Three swivels of a hand-guided arm are each held by a shoe pushed radially into a steel wheel's bare V groove. The groove is 17 mm wide at the rim, 13 mm at its root and 10 mm deep. The shoe slides in a 24 mm bore that runs from 25 to 62 mm outside the rim. An air cylinder with 10 mm stroke pushes it with up to 2.5 kN; drawn back, the rod's shoulder stands 58 mm outside the rim, with an M10 thread 20 mm long. The rod itself can turn. The brake must stay on when air is lost. At three per machine, 450 are needed a year.

To hold without air the wedge must lock itself. The groove's flanks slope 1 in 5, and laminate on steel has a friction of about 0.28, which is more than 0.2. The shoe is turned from phenolic laminate rod, and two matching flats are milled on it.

The tip is 14 mm wide, so it seats 7.5 mm deep and leaves 2.5 mm to the root for wear. At 62 mm long, the shoe still stands 4 mm inside the groove when drawn back. That frees the wheel with 0.7 mm at each side of the tip, but stops the shoe turning with the rod.

The flats are about 24 mm long and stay outside the guide, where only the 23.7 mm round slides. The M10 hole, drilled 27.5 mm deep, ends about 10 mm before them.

The model, in CadQuery:

```python
"""Brake shoe. Its tip lies on z = 0, which is 4 mm inside the wheel's rim when drawn back; z runs outward, to the rod."""

import cadquery as cq

PITCH = {3: 0.5, 4: 0.7, 5: 0.8, 6: 1, 8: 1.25, 10: 1.5, 12: 1.75, 16: 2}
LEAD_IN = 0.5
GROOVE_MOUTH = 17
GROOVE_ROOT = 13
GROOVE_DEPTH = 10
GROOVE_SLOPE = (GROOVE_MOUTH - GROOVE_ROOT) / 2 / GROOVE_DEPTH
SHOE_D = 24
SHOE_L = 62
SHOE_TIP = 14
SHOE_PLAY = 0.3
SHOE_THREAD = 20


def bored(d, depth):
    """A hole's tool, from the shoe's outer end down its z."""
    return cq.Workplane("XY", origin=(0, 0, SHOE_L)).circle(d / 2).extrude(-depth)


def tapped(m, depth):
    """A blind thread, drilled three pitches deeper."""
    return bored(m, depth).union(bored(round(m - PITCH[m], 1), depth + 3 * PITCH[m]))


nose = (SHOE_D - SHOE_TIP) / 2 / GROOVE_SLOPE
flank = (
    cq.Workplane("XZ")
    .polyline([(SHOE_TIP / 2, 0), (SHOE_D / 2, 0), (SHOE_D / 2, nose)])
    .close()
    .extrude(SHOE_D, both=True)
)
shoe = (
    cq.Workplane("XY")
    .circle((SHOE_D - SHOE_PLAY) / 2)
    .extrude(SHOE_L)
    .faces(">Z")
    .edges()
    .chamfer(LEAD_IN)
    .cut(flank)
    .cut(flank.mirror("YZ"))
    .cut(tapped(10, SHOE_THREAD + 3))
)

result = shoe
```
